- Seals a flat end plate to the tubular body of an outdoor lamp against dust and water jets.
- Datum: the tube's axis. The body's end face is a wall from 46.5 to 49 mm radius, with flat rails 8 mm wide and 103 mm across on two sides.
- Three M3 screws at 44 mm radius, at 30°, 150° and 270° from one rail, stand in bosses 11 mm wide. Round each screw a rigid ring, 6 mm across, stops the plate 2.1 mm from the body.
- The plate is 100 mm across and 2 mm thick. It bows slightly between the screws.
- Bracket cheeks 103 mm apart pass the joint.
- The stop rings must not fall out while the plate goes on.
- Service: rain, sun, and a body up to about 55 °C.
- Two in each lamp, 4,000 a year.

Only three screws press the plate, so the material must be soft: solid silicone sheet of 20 Shore A, which also stands sun and heat. At 3 mm thick it is squeezed by 30% at the stops. Where the plate bows, about a fifth should remain; a jet test must confirm that this seals.

The ring runs from 89 mm bore to 100.2 mm outside, so it overlaps the 2.5 mm wall on both edges and needs no exact placing. It has no ears over the rail ends. Ears spanning 102 mm would end 0.5 mm short of each cheek. That is too little: silicone keeps its volume, so the 4.5 mm between the wall's inner edge and the ear's end would grow to 5.6 mm even when squeezed by only a fifth. That is 0.56 mm at each edge, and the ear would rub on the cheek. The plain ring still covers the wall and ends 1.4 mm short of each cheek. Even if its whole 5.6 mm width is squeezed by 30%, it grows to 8 mm, which is 1.2 mm at each edge, so its bulge stays inside the cheeks.

At each screw a 13 mm lug surrounds a 5.5 mm hole. The hole grips the 6 mm stop ring during assembly; a 6 mm hole would be just the ring's size and might let it drop. At least 3.75 mm of silicone all round the hole keeps water in the screw hole from reaching the inside. Webs of that width also cut cleanly on a steel-rule die. The lugs blend into the bore with 2 mm radii.

The part in CadQuery (millimetres):

```python
"""Gasket."""

from math import hypot

import cadquery as cq

PORT_R, PORT_START = 44, 30
STOP_D, GRIP = 6, 0.5  # the holes are cut this much smaller than the stop rings, to hold them
CAP_D = 100  # the plate's; the gasket has no ears, as silicone ones would bulge against the cheeks
GASKET = 3
GASKET_BORE, GASKET_LUG = 89, 13


def at_ports(d):
    """A round post at each port."""
    return cq.Workplane("XY").polarArray(PORT_R, PORT_START, 360, 3).circle(d / 2).extrude(GASKET)


def is_lug_root(e):
    """An upright edge where a lug meets the bore."""
    c = e.Center()
    return abs(hypot(c.x, c.y) - GASKET_BORE / 2) < 0.01 and abs(c.y) > 1


result = (
    cq.Workplane("XY")
    .circle((CAP_D + 0.2) / 2)
    .extrude(GASKET)
    .cut(cq.Workplane("XY").circle(GASKET_BORE / 2).extrude(GASKET))
    .union(at_ports(GASKET_LUG))
    .edges("|Z")
    .filter(is_lug_root)
    .fillet(2)
    .cut(at_ports(STOP_D - GRIP))
)
```
